Design the rear panel of a mains-powered bench machine. It closes the electronics space and carries the parts below.

Positions are millimetres right of centre, seen from the front, then above the base's top face.
- Side panels: M4 nuts at ±284, 43.5 and 233.5 up. Their outer faces are 600 apart, and their flanges fill the outer 24 mm at each side.
- Deck: underside 270 up, rear edge 5.5 inside the panel's outer face. Spills can run down there.
- Power supply, 0.48 kg: (110, 168.5), M3 on 117 x 77.
- Switched inlet: (245, 183.5), cut-out 27.5 x 47.5, catches made for a 1 mm panel.
- Fan, 60 mm: (-150, 183.5), screws on 50 x 50.
- USB: (48, 14). Serial port: (112, 14.5).
- Drip shield, reaching 127 forward: M3 nuts at (25.6, 245.7) and (245.3, 257.2).
- Main earth stud, M4: (245, 123.5).

Fingers must not reach the fan. Yearly need: 500.

The inlet's catches settle the thickness at 1 mm. The panel is DC01 steel, laser-cut, bent and powder-coated, so all the cut-outs come in one pass without a tool. The coat is masked on the inside in a 12 mm circle round the earth stud's hole, so that the earth tag clamps on bare steel.

The face is 596 mm wide and laps over the side panels' flanges, where four M4 screws hold it. Its own 9 mm flanges at top and bottom stiffen it. They are only 550 mm long, which keeps them 1 mm clear of the side flanges.

The top flange slopes down 2 mm toward the inside. Water from the deck's rear edge lands on it and drips off 8 mm in front of the panel, on the right onto the shield, instead of running down behind the supply and inlet. On the left it drips onto the fan, which reaches 25 mm forward and has no roof. Water would get into a plain fan's motor there, so the fan is a splash-proof one, IP54, with the usual 60 mm frame and 50 x 50 screws. Its lead hangs down to the base before it rises to its plug, so that drops fall off there instead of following it to the controller.

Nine slots follow the fan's round opening. They are 4 mm high, too narrow for a finger, with 2 mm bars between them, and leave about 1,590 mm² open.

The shield's two holes lie on a line that falls 3° to the left, so the shield drains that way.

The part in build123d (millimetres):

```python
"""Rear panel. z = 0 is the bench, 16.5 mm below the base's top face; y = 0 is the machine's front."""

from math import copysign, sqrt
from build123d import *

WIDTH = 600
DEPTH = 446
FOOT_H = 15
WALL_H = 270
THICK = 1.5
THIN = 1
SIDE = WIDTH / 2
BASE_TOP = FOOT_H + THICK
SEAM = BASE_TOP + WALL_H
FLANGE, BOLT_X = 24, SIDE - 16  # flanges and their screws
M3_CLEAR, M4_CLEAR = 3.4, 5
REAR_Z = (60, 250)
BOARD_AT = (140, 383)
BOARD_Z = FOOT_H + 8
USB_X, SERIAL_X = -92, -28
SUPPLY_AT, INLET_AT, FAN_AT = (110, 185), (245, 200), (-150, 200)
SHIELD_AT = (136, 258)
SHIELD_FALL = 3
SHIELD_HOLES = [(-110, 10), (110, 10)]
ON_SHIELD = Pos(SHIELD_AT[0], DEPTH - THIN, SHIELD_AT[1]) * Rot(Y=-SHIELD_FALL)
REAR_EARTH = (245, 140)
SUPPLY_HOLES = [(x, y) for x in (-58.5, 58.5) for y in (-38.5, 38.5)]
FAN_HOLES = [(x, y) for x in (-25, 25) for y in (-25, 25)]  # for an IP54 fan, as the top flange drips onto it
INLET_CUT = (27.5, 47.5)  # IEC 60320 C14 with switch
CUT = Mode.SUBTRACT


def shifted(points, by):
    return [(x + by[0], y + by[1]) for x, y in points]


def both_sides(x, ys):
    return [(s * x, y) for s in (-1, 1) for y in ys]


def holes(plane, d, points, reach=8):
    """Round holes that reach to both sides of the plane."""
    with Locations(plane), Locations(*points):
        Cylinder(d / 2, 2 * reach, mode=CUT)


def slab(plane, size, radius, height, points=((0, 0),), taper=0, mode=Mode.ADD):
    """Rounded rectangles, extruded from the plane."""
    with BuildSketch(plane) as plan, Locations(*points):
        RectangleRounded(*size, radius)
    extrude(plan.sketch, abs(height), dir=plane.z_dir * copysign(1, height), taper=taper, mode=mode)


def outline(*corners):
    """A polygon of (x, y) or (x, y, fillet)."""
    face = Face(Wire.make_polygon([c[:2] for c in corners]))
    for x, y, radius in (c for c in corners if len(c) == 3):
        face = face.fillet_2d(radius, [face.vertices().sort_by_distance((x, y, 0))[0]])
    add(face if face.normal_at().Z > 0 else -face)


def folded(plane, t, path, start, end):
    """Sheet that lies left of the path, with bends of inside radius t (or a corner's third number), from start to end along the plane's normal."""
    ways = [(Vector(b[:2]) - Vector(a[:2])).normalized() for a, b in zip(path, path[1:])]
    right, left = [], []
    for point, before, after in zip(path, ways[:1] + ways, ways + ways[-1:]):
        turn, inner = round(before.cross(after).Z), (*point, t)[2]
        away = Vector(0, 0, 1).cross(before + after) * t / (1 + before.dot(after))
        right.append((*point[:2], *[inner + t * (turn > 0)] * abs(turn)))
        left.append((point[0] + away.X, point[1] + away.Y, *[inner + t * (turn < 0)] * abs(turn)))
    with BuildSketch(plane.offset(start)) as section:
        outline(*right, *left[::-1])
    extrude(section.sketch, end - start)


face = Plane.XZ.offset(-DEPTH)
with BuildPart() as rear:
    folded(Plane.YZ, THIN, [(DEPTH - 9, BASE_TOP + 0.5), (DEPTH, BASE_TOP + 0.5), (DEPTH, SEAM - 0.5), (DEPTH - 9, SEAM - 2.5)], FLANGE + 1 - SIDE, SIDE - FLANGE - 1)
    slab(face.shift_origin((0, DEPTH, BASE_TOP + WALL_H / 2)), (WIDTH - 4, WALL_H - 6), 2, THIN)
    holes(face, M4_CLEAR, both_sides(BOLT_X, REAR_Z) + shifted(FAN_HOLES, FAN_AT))
    holes(face, M3_CLEAR, shifted(SUPPLY_HOLES, SUPPLY_AT))
    holes(Plane(ON_SHIELD * Plane.XZ.location), M3_CLEAR, SHIELD_HOLES)
    holes(face, 4, [REAR_EARTH])
    with BuildSketch(face):
        with Locations(INLET_AT):
            RectangleRounded(*INLET_CUT, 1)
        with Locations((BOARD_AT[0] + USB_X, BOARD_Z + 7.5)):
            RectangleRounded(14, 13, 1)  # USB type B
        with Locations((BOARD_AT[0] + SERIAL_X, BOARD_Z + 8)):
            RectangleRounded(33, 14, 1)  # DE-9
        for dz in range(-24, 25, 6):
            with Locations((FAN_AT[0], FAN_AT[1] + dz)):
                SlotOverall(2 * round(sqrt(28**2 - dz**2)), 4)
    extrude(amount=THIN, mode=CUT)

result = rear.part
```
